- Fixed axle on which a rover's corner arm swings a few degrees up and down.
- Datum: the outer face of the side wall, 2 mm aluminium sheet. On the axis a 12 mm spigot of an inner cross bar stands 3 mm out of the wall, with an M6 thread in its end.
- Arm hub: plastic bushes for a 12 mm journal, 31 mm long over their 22 mm flanges. The inner flange runs 15 mm from the wall. End play 0.3 mm.
- An 18 mm washer keeps the arm on at the outer end.
- Worst load: 390 N level, acting 57 mm out from the wall, together with 172 N upward at 79 mm.
- Dry, indoor, no grease. Eight needed a year.

The load hangs outboard of the wall, so the post is a short cantilever on thin sheet. Its foot is 30 mm across, to spread 22 N m from the level load and 14 N m from the upward one, together 26 N m. It tapers to the 22 mm shoulder that the bush runs against, 15 mm out.

A 12 mm socket, 3.5 mm deep, drops over the 3 mm spigot and centres the post without bottoming. A 6.6 mm bore lets one M6 bolt pass right through into the cross bar, so the wall is clamped between the two.

The journal is 11.9 mm and runs 31.3 mm, which leaves 0.3 mm of play once the washer is tight against its end. At the shoulder the two loads combine to just under 20 N m. On the bored section's 150 mm³ that is about 130 MPa, without counting the bolt.

303 stainless bears this, turns to a smooth running surface and needs no coating that would wear off.

The model, in build123d:

```python
"""Pivot post. z counts from the side wall's outer face."""

from build123d import *

CLEAR = {2.5: 2.9, 3: 3.4, 4: 4.5, 5: 5.5, 6: 6.6}
SHEET = 2
TUB_HALF = 182
TUB_IN = TUB_HALF - SHEET
BAR_SPIGOT_D = 12
BAR_SPIGOT_L = 5
ARM_Y = 220
ARM_T = 5
BOSS_HEAD_T = 4
BOSS_L = 28
BOSS_Y = ARM_Y + ARM_T / 2 + BOSS_HEAD_T - BOSS_L
PIVOT_D = 12
BUSH_FLANGE = 22
BUSH_T = 1.5
END_PLAY = 0.3
PIVOT_END = BOSS_Y + BOSS_L + BUSH_T + END_PLAY


def half_section(*corners):
    """The half section of a round piece from (diameter, z) corners; a third number chamfers that corner."""
    points, spots = [], [Vector(c[0] / 2, 0, c[1]) for c in corners]
    for k, (corner, spot) in enumerate(zip(corners, spots)):
        beside = (spots[k - 1], spots[(k + 1) % len(spots)])
        points += [spot + (other - spot).normalized() * corner[2] for other in beside] if len(corner) > 2 else [spot]
    return Face(Wire.make_polygon(points))


BAR_END = TUB_IN + BAR_SPIGOT_L
POST_SOCKET = BAR_END - TUB_HALF + 0.5

shoulder, end, journal = BOSS_Y - BUSH_T - TUB_HALF, PIVOT_END - TUB_HALF, PIVOT_D - 0.1
with BuildPart() as post:
    revolve(half_section(
        (CLEAR[6], POST_SOCKET), (BAR_SPIGOT_D, POST_SOCKET), (BAR_SPIGOT_D, 0, 0.4), (30, 0, 0.3), (30, 3), (BUSH_FLANGE, 7), (BUSH_FLANGE, shoulder, 0.3),
        (journal, shoulder), (journal, end, 0.5), (CLEAR[6], end)), Axis.Z)

result = post.part
```
